This is the backbone of a powered prosthetic foot. Datum: ankle axis, x rearward, z up, mm.

- 10 mm stub axles pass through both sides at the datum; 58 clear between the sides. The shank's two crank arms swing in there, at y ±16 to ±28 and down to z -45.5.
- Ball screw along x at z -38.5, thrust 3 kN rearward. Its bearing unit is 19 outside and 12 wide, front face at x -4. A motor plate seats at x 5 with M3 at y ±11.5, z -47 and -30. It is 31 wide, reaches down to z -51 and carries a 30 mm motor forward at z -7.4. The 22 mm nut comes back to x -7.
- Carriage shoes grip 2 mm thick edges at y ±16, top z -46, from x -89 to -31.
- A leaf spring lies below at z -52, with M5 at x -80 and -69, y ±23. It bends up behind the frame. The toe adds 1230 N upward at x -165.
- A cradle between the sides takes M3 at (x, z) -108.6, -48.5 and -60, -21.2.
- 6 mm link pins pass sideways at -55, -38.5 and -10, -38.7.

Splash and grit. 12 a year.

Thrust and toe load meet here, so I mill one channel from 7075-T6: 6 mm floor, 2.5 mm cheeks. At 12 a year a block and a cutter beat any casting.

The thrust pulls on a bulkhead 10.5 mm thick through the motor plate's screws. The nut needs the middle free, so a 3.7 mm gusset on each side ties the bulkhead to the floor, with round roots. The bearing sits 9 mm deep against a shoulder; its last 3 mm stand out for the motor plate to hold.

The floor is open under the carriage, and its edges are thinned from below to the 2 mm ways.

The leaf must not bend over a sharp edge. The rear end is rounded at 30 mm radius and sweeps up 8 degrees. The front is rounded at 60 mm and relieved by 2.5 degrees, so toe load enters the floor and not the thin cheek tips. Holes of 6.2 mm in the cheeks pass the link pins.

The model, in build123d:

```python
"""Foot frame. The screw's thrust stresses the gussets with 100 MPa in a step, and 170 at the full 3 kN."""

from collections import namedtuple
from math import acos, asin, atan2, cos, degrees, hypot, radians, sin, tan
from build123d import *

FOOT_PITCH = 2  # the frame stands nose down
FRAME_HALF, CHEEK = 31.5, 2.5
CHEEK_IN = FRAME_HALF - CHEEK
FRAME_BOTTOM, FLOOR_TOP, SHELF = -52, -46, -18
NOSE_X, NOSE_TOP, EAR_R = -123.5, -45, 11.7
SHELF_X = (-64, -27.5)
CHEEK_EDGE_R, CHEEK_CHAMFER, SEAM_DEPTH = 1.5, 0.6, 0.25
FLOOR_FRONT, WINDOW_HALF, WINDOW_NECK = -104.8, 11.8, -14  # the floor is open under the carriage
WAY_Y, WAY_T, WAY_END = (16, 19), 2, -26  # the opening's edges are the carriage's ways
FULCRUM_X, FULCRUM_R, FULCRUM_SWEEP = 9.2, 30, 8  # the leaf rolls on the floor's rear end
TOE_FULCRUM_X, TOE_FULCRUM_R, TOE_SWEEP = -102, 60, 2.5  # and on its front end, clear of the cheeks' tips and the cradle
BULKHEAD_X, BULKHEAD_HALF, BULKHEAD_TOP, ROOT_R = (-5.5, 5), 15.5, -23.5, 2
GUSSET_TOE, GUSSET_TOP, GUSSET_R = -17.5, -33, (12, 8.2)  # one each side of the ball nut ties the bulkhead to the floor
ACCESS_D, ACCESS_ANGLE = 6.2, 14.5  # with the crank at this angle its pin can be pressed out through the rear hole
CRADLE_SCREWS = ((-108.6, -48.5), (-60, -21.2))
SOLE_BOLT_X, SOLE_BOLT_Y = (-80, -69), 23
SCREW_Z = -38.5
PLATE_HALF = 15.5
PLATE_SCREWS = [(y, SCREW_Z + z) for y in (-11.5, 11.5) for z in (-8.5, 8.5)]
THRUST = (6, 19, 12)  # bore, outside, width of the screw's bearing unit
THRUST_X = -4
CRANK = 40
CRANK_ANGLE = 5
LINK = 51.5
CRANK_IN_FOOT, CRANK_IN_SHANK, CRANK_AT_ACCESS = [(-CRANK * sin(radians(a)), -CRANK * cos(radians(a))) for a in (CRANK_ANGLE, CRANK_ANGLE - FOOT_PITCH, ACCESS_ANGLE)]
LINK_SLOPE = degrees(asin((CRANK_IN_FOOT[1] - SCREW_Z) / LINK))
WING_X = CRANK_IN_FOOT[0] - LINK * cos(radians(LINK_SLOPE))
AXLE_D = 10
COARSE = {2: 0.4, 2.5: 0.45, 3: 0.5, 4: 0.7, 5: 0.8, 6: 1}
SIDES = (-1, 1)
UP = (0, 0, 1)
AFT = (1, 0, 0)
FORE = (-1, 0, 0)


def outline(plane, *corners):
    """A polygon of corners (u, v) or (u, v, radius)."""
    with BuildSketch(plane) as sketch:
        Polygon(*[c[:2] for c in corners], align=None)
        for u, v, r in (c for c in corners if len(c) == 3):
            fillet(sketch.vertices().sort_by_distance((u, v, 0))[0], r)
    return sketch.sketch


def both_sides(*corners):
    """The corners, and back along their mirror image in the first axis."""
    return [*corners, *[(c[0], -c[1], *c[2:]) for c in corners[::-1]]]


def tangent(point, centre, r, side):
    """Where a line from the point touches the circle."""
    du, dv = point[0] - centre[0], point[1] - centre[1]
    angle = atan2(dv, du) + side * acos(r / hypot(du, dv))
    return centre[0] + r * cos(angle), centre[1] + r * sin(angle)


def turned(*profile):
    """A body of revolution about z through (r, z)."""
    with BuildPart() as part:
        revolve(outline(Plane.XZ, *profile), Axis.Z)
    return part.part


def along(at, way):
    """The place that stands a piece's z axis at a point, along a direction."""
    return Location(Plane(at, z_dir=way))


Bore = namedtuple("Bore", "at way d depth blind fit sink thread pitch threaded", defaults=(False, False, 0, 0, 0, 0))


def tapped(at, way, d, length, blind=True, pitch=None):
    pitch = pitch or COARSE[d]
    return Bore(at, way, round(d - pitch + 0.01, 1), length + 2.5 * pitch * blind, blind, thread=d, pitch=pitch, threaded=length)


def cut_bores(bores):
    """Drills the holes in the piece that is being built."""
    for b in bores:
        r, mouth = b.d / 2, max(b.thread, b.d) / 2
        start = [(b.sink / 2, 0), (mouth, b.sink / 2 - mouth)] if b.sink else [(mouth, 0)]
        thread = [(mouth, b.threaded)] + [(r, b.threaded)] * b.blind if b.thread else []
        end = [(r, b.depth), (0, b.depth + r / tan(radians(70)))] if b.blind else [(r, b.depth)] * (not b.thread) + [(0, b.depth)]
        add(along(b.at, b.way) * turned((0, 0), *start, *thread, *end), mode=Mode.SUBTRACT)


CHEEK_BORES = [Bore((0, -FRAME_HALF, 0), (0, 1, 0), AXLE_D, 2 * FRAME_HALF, fit=True, sink=AXLE_D + 0.6)] + [bore for s in SIDES for bore in (
    *[Bore((x, s * FRAME_HALF, z), (0, -s, 0), 3.2, CHEEK) for x, z in CRADLE_SCREWS],
    *[Bore((x, s * FRAME_HALF, z), (0, -s, 0), ACCESS_D, CHEEK, sink=ACCESS_D + 0.8) for x, z in ((WING_X, SCREW_Z), CRANK_AT_ACCESS)])]
SOLE_BOLTS = [(x, s * SOLE_BOLT_Y) for x in SOLE_BOLT_X for s in SIDES]
FLOOR_BORES = [tapped((x, y, FRAME_BOTTOM), UP, 5, FLOOR_TOP - FRAME_BOTTOM, False) for x, y in SOLE_BOLTS]
BULKHEAD_BORES = [tapped((BULKHEAD_X[1], y, z), FORE, 3, 8) for y, z in PLATE_SCREWS]
THRUST_SHOULDER_D, PLATE_GAP_R = 14, 2.6
PLATE_GAP_HALF = PLATE_HALF + PLATE_GAP_R + 0.1


def cheek_side(plane):
    shelf_end = (SHELF_X[1], SHELF)
    with BuildSketch(plane) as sketch:
        add(outline(Plane.XY, (NOSE_X, FRAME_BOTTOM - 1), (EAR_R, FRAME_BOTTOM - 1), (EAR_R, 0), tangent(shelf_end, (0, 0), EAR_R, -1),
                    (*shelf_end, 3.2), (SHELF_X[0], SHELF, 2), (NOSE_X, NOSE_TOP)))
        Circle(EAR_R)
    return sketch.sketch


def fulcrum_cut(plane):
    """What is taken off the floor's rear end, so that the leaf bends over no edge."""
    run = 4
    return outline(plane, (FULCRUM_X - run, FRAME_BOTTOM - 1), (FULCRUM_X - run, FRAME_BOTTOM), (FULCRUM_X, FRAME_BOTTOM, FULCRUM_R),
                   (FULCRUM_X + run, FRAME_BOTTOM + run * tan(radians(FULCRUM_SWEEP))), (FULCRUM_X + run, FRAME_BOTTOM - 1))


def toe_cut(plane):
    """What is taken off under the nose, so that the toe's load goes into the floor."""
    rear, front = TOE_FULCRUM_X + 4, NOSE_X - 2
    return outline(plane, (rear, FRAME_BOTTOM - 1), (rear, FRAME_BOTTOM), (TOE_FULCRUM_X, FRAME_BOTTOM, TOE_FULCRUM_R),
                   (front, FRAME_BOTTOM + (TOE_FULCRUM_X - front) * tan(radians(TOE_SWEEP))), (front, FRAME_BOTTOM - 1))


def bulkhead_side(plane):
    front, rear = BULKHEAD_X
    return outline(plane, (WAY_END, FLOOR_TOP - 1), (WAY_END, FLOOR_TOP), (GUSSET_TOE, FLOOR_TOP, GUSSET_R[0]), (front, GUSSET_TOP, GUSSET_R[1]),
                   (front, BULKHEAD_TOP), (rear, BULKHEAD_TOP), (rear, FLOOR_TOP - 1))


with BuildPart() as part:
    extrude(cheek_side(Plane.XZ), FRAME_HALF, both=True)
    chamfer([e for face in part.faces().filter_by(Plane.XZ) for e in face.edges()], CHEEK_CHAMFER)
    # Section: a channel with a seam along each cheek
    section = both_sides((FLOOR_TOP, CHEEK_IN, ROOT_R), (EAR_R + 1, CHEEK_IN), (EAR_R + 1, FRAME_HALF), (FLOOR_TOP + SEAM_DEPTH, FRAME_HALF),
                         (FLOOR_TOP, FRAME_HALF - SEAM_DEPTH), (FLOOR_TOP - SEAM_DEPTH, FRAME_HALF), (FRAME_BOTTOM, FRAME_HALF, CHEEK_EDGE_R))
    extrude(outline(Plane.YZ.offset(NOSE_X - 1), *[(y, z, *r) for z, y, *r in section]), EAR_R - NOSE_X + 2, dir=AFT, mode=Mode.INTERSECT)
    for relief in (fulcrum_cut, toe_cut):
        extrude(relief(Plane.XZ), FRAME_HALF + 1, both=True, mode=Mode.SUBTRACT)
    # Thrust bulkhead with its gussets and a round root
    with BuildPart():
        extrude(bulkhead_side(Plane.XZ), CHEEK_IN, both=True)
        flanks = both_sides((FLOOR_TOP - 1, CHEEK_IN - ROOT_R), (FLOOR_TOP, CHEEK_IN - ROOT_R), (FLOOR_TOP, BULKHEAD_HALF, ROOT_R), (BULKHEAD_TOP, BULKHEAD_HALF))
        extrude(outline(Plane.YZ, *[(y, z, *r) for z, y, *r in flanks]), -WAY_END, both=True, mode=Mode.INTERSECT)
    # Openings in the floor for the cradle's nose, the carriage and the motor plate; the carriage's edges are thinned from below to its ways
    floor, depth = Plane.XY.offset(FRAME_BOTTOM), BULKHEAD_TOP - FRAME_BOTTOM
    extrude(outline(floor, *both_sides((NOSE_X - 1, CHEEK_IN), (FLOOR_FRONT, CHEEK_IN, 2.7), (FLOOR_FRONT, WAY_Y[0], 1), (WAY_END, WAY_Y[0], 6), (WINDOW_NECK, WINDOW_HALF, 6),
                                       (BULKHEAD_X[0], WINDOW_HALF, 3.2))), depth, dir=UP, mode=Mode.SUBTRACT)
    extrude(outline(floor, *both_sides((NOSE_X, WAY_Y[1]), (WAY_END, WAY_Y[1], 3.2))), FLOOR_TOP - WAY_T - FRAME_BOTTOM, dir=UP, mode=Mode.SUBTRACT)
    extrude(outline(floor, *both_sides((BULKHEAD_X[1], PLATE_GAP_HALF, PLATE_GAP_R), (EAR_R + 1, PLATE_GAP_HALF))), depth, dir=UP, mode=Mode.SUBTRACT)
    # Seat of the thrust bearing, H7
    cut_bores([Bore((BULKHEAD_X[1], 0, SCREW_Z), FORE, THRUST[1], BULKHEAD_X[1] - THRUST_X, sink=THRUST[1] + 0.6),
               Bore((BULKHEAD_X[1], 0, SCREW_Z), FORE, THRUST_SHOULDER_D, BULKHEAD_X[1] - BULKHEAD_X[0])])
    cut_bores(CHEEK_BORES + FLOOR_BORES + BULKHEAD_BORES)

result = part.part
```
